- Stops a swinging guard door before its lock is hit.
- Datum: the middle line of the door post's inner face (mm).
- Post: 40 wide, with a slot that holds a nut with two M5 threads, 16 above and 16 below the stop's centre.
- Door: its edge profile covers 24 to 64 from the datum when shut, with its inner face level with the post's.
- Rubber buffer: 30 diameter, 20 high, with an M8 stud 10 long, 300 N/mm. It has to touch the shut door's inner face.
- A door slammed at 1 m/s brings 4.5 J. The lock allows 8 of overtravel.
- 120 a year.

The buffer takes 4.5 J in 5.5 mm, inside the lock's 8 mm, and pushes back with 5.5 × 300 = 1.6 kN. The stop has to bring that force round the corner to the post.

It is a stepped block, milled from 6061 flat bar. A foot 36 mm wide and 32 mm high stands on the post. From its top a 12 mm arm reaches over the door's edge, and the buffer hangs from it, 42 mm out. The 20 mm step below the arm is the buffer's height, so the rubber ends level with the post's face.

The arm bends over 24 mm. On a section of 56 × 12 mm, that is 29 MPa. The 12 mm also hold the whole stud.

The force tips the foot about its far edge and pulls each M5 screw with 2.7 kN. The screw heads are sunk 8 mm. The part is tumbled and anodised.

The part in build123d (millimetres):

```python
"""Door stop."""

import math
from build123d import *

PITCH = {3: 0.5, 4: 0.7, 5: 0.8, 6: 1, 8: 1.25, 10: 1.5, 12: 1.75}
CLEAR = {3: 3.4, 4: 4.5, 5: 5.5, 6: 6.6, 8: 9, 10: 11, 12: 13.5}  # ISO 273
COUNTERBORE = {3: 6.5, 4: 7.5, 5: 9.5, 6: 11, 8: 15, 10: 18}
PROFILE = 40
BUFFER_H = 20
BUFFER_AT = 42
DOOR_STOP_H = 56
DOOR_STOP_T = 12
SLOT_NUT_HOLES = (-16, 16)
UP = (0, 0, 1)
CUT = Mode.SUBTRACT


def polar(radius, angle, about=(0, 0)):
    return (about[0] + radius * math.cos(math.radians(angle)), about[1] + radius * math.sin(math.radians(angle)))


def heading(a, b):
    return math.degrees(math.atan2(b[1] - a[1], b[0] - a[0]))


HALF = PROFILE / 2


def outline(*circles):
    """The outline drawn taut round circles (x, y, radius), anticlockwise; a negative radius is a hollow."""
    tangents = []
    for a, b in zip(circles, circles[1:] + circles[:1]):
        out = heading(a, b) - math.degrees(math.acos((a[2] - b[2]) / math.dist(a[:2], b[:2])))
        tangents.append((polar(a[2], out, a), polar(b[2], out, b), polar(1, out + 90)))
    with BuildSketch() as sketch:
        with BuildLine():
            for (start, end, way), following in zip(tangents, tangents[1:] + tangents[:1]):
                Line(start, end)
                if math.dist(end, following[0]) > 1e-6:
                    TangentArc(end, following[0], tangent=way)
        make_face()
    return sketch.sketch


def oblong(x0, x1, y0, y1, r=0):
    return outline((x0 + r, y0 + r, r), (x1 - r, y0 + r, r), (x1 - r, y1 - r, r), (x0 + r, y1 - r, r))


def slab(sketch, start, end, mode=Mode.ADD, plane=Plane.XY):
    """Extrudes a sketch between two levels of a plane."""
    extrude(plane.offset(start) * sketch, amount=end - start, dir=plane.z_dir, mode=mode)


def block(x0, x1, y0, y1, z0, z1, mode=Mode.ADD):
    with Locations((x0, y0, z0)):
        Box(x1 - x0, y1 - y0, z1 - z0, align=Align.MIN, mode=mode)


def facing(points, out):
    return [Plane(origin=point, z_dir=out).location for point in points]


def holes(points, out, d, depth, sink=0):
    """Holes from points on a face that looks along out; sink is the depth of a 90 degree countersink."""
    with Locations(*facing(points, out)):
        Cylinder(d / 2, depth, align=(Align.CENTER, Align.CENTER, Align.MAX), mode=CUT)
        if sink:
            Cone(d / 2, d / 2 + sink, sink, align=(Align.CENTER, Align.CENTER, Align.MAX), mode=CUT)


def tapped(points, out, size, depth, through=False):
    holes(points, out, size, depth)
    if not through:
        holes(points, out, round(size - PITCH[size] + 0.01, 1), depth + 2 * PITCH[size])


def counterbored(points, out, size, depth, head=None):
    holes(points, out, CLEAR[size], depth)
    holes(points, out, COUNTERBORE[size], head or size + 0.5)


top = BUFFER_H + DOOR_STOP_T
with BuildPart() as stop:
    slab(oblong(2 - HALF, BUFFER_AT + 18, -DOOR_STOP_H / 2, DOOR_STOP_H / 2, 4), 0, top)
    block(HALF - 2, 2 * BUFFER_AT, -DOOR_STOP_H, DOOR_STOP_H, 0, BUFFER_H, CUT)
    counterbored([(0, y, top) for y in SLOT_NUT_HOLES], UP, 5, top, head=top - 24)
    tapped([(BUFFER_AT, 0, top)], UP, 8, DOOR_STOP_T, through=True)

result = stop.part
```
